- Seats the foot of a vertical ball screw on the frame of a lifting AGV.
- Datum: the milled seat on the frame, z up.
- Frame: a 44.4 mm hole on the screw's axis, four M6 threads on a 74 mm circle.
- Bearings: two angular-contact bearings, 20 × 47 × 14 mm, stacked. A pulley hub rests on the upper inner ring, and its face must lie at z = 35.
- A flat cap, 88 mm across, closes the top. It has to clamp the outer rings firmly.
- A 32 mm locknut hangs on the shaft below, under a turning spacer, 28 mm across and 11 mm long, that bears on the lower inner ring. Neither must rub.
- Load: up to 4.7 kN down; 550 N up when the carrier hangs from a hoist.
- 800 a year.

The pulley's height settles the floor: 35 less two bearings of 14 leaves 7 mm. Under 4.7 kN the floor is barely stressed, about 5 MPa in shear round the frame's hole.

The body is 34.6 mm high, so the outer rings stand 0.4 mm proud and the cap bears on them and not on the housing. The same four long screws clamp cap, bearings and housing to the frame. Their holes leave about 10 mm of wall to the bearing seat, and the 88 mm outside matches the cap.

I turn it from C45 bar. The 47 mm seat and its floor are cut in one chucking, so they are square to each other. A 44 mm pilot, 3 mm deep, drops into the frame's hole to place the screw. The 38 mm eye clears the turning inner ring by 3 mm all round, and the locknut hangs below it. The surface is blackened.

The model, in OpenSCAD:

```openscad
// Bearing housing.

$fn = 180;

CLEAR = 6.6;  // M6
LEAD = 0.5;  // lead-in chamfer
BEARING = [20, 47, 14];  // 7204
HOUSING_D = 88;
HOUSING_PCD = 74;
HOUSING_FLOOR = 7;
HOUSING_PILOT = 44;
HOUSING_EYE = 38;
HOUSING_H = HOUSING_FLOOR + 2 * BEARING[2] - 0.4;  // the cap bears on the outer rings, even the narrowest pair

PILOT_H = 3;
EDGE = 1;  // chamfer on the rims and the bore
eps = 0.01;

// Half section, as [radius, z].
module section() {
    polygon([
        [HOUSING_EYE / 2, -PILOT_H],
        [HOUSING_PILOT / 2 - LEAD, -PILOT_H],
        [HOUSING_PILOT / 2, -PILOT_H + LEAD],
        [HOUSING_PILOT / 2, 0],
        [HOUSING_D / 2 - EDGE, 0],
        [HOUSING_D / 2, EDGE],
        [HOUSING_D / 2, HOUSING_H - EDGE],
        [HOUSING_D / 2 - EDGE, HOUSING_H],
        [BEARING[1] / 2 + EDGE, HOUSING_H],
        [BEARING[1] / 2, HOUSING_H - EDGE],
        [BEARING[1] / 2, HOUSING_FLOOR],
        [HOUSING_EYE / 2, HOUSING_FLOOR]
    ]);
}

module circle_of(pcd, count, start = 0) {
    for (k = [0 : count - 1])
        rotate([0, 0, start + 360 * k / count])
            translate([pcd / 2, 0, 0])
                children();
}

difference() {
    rotate_extrude() section();

    circle_of(HOUSING_PCD, 4, 45)
        translate([0, 0, -eps])
            cylinder(d = CLEAR, h = HOUSING_H + 2 * eps);
}
```
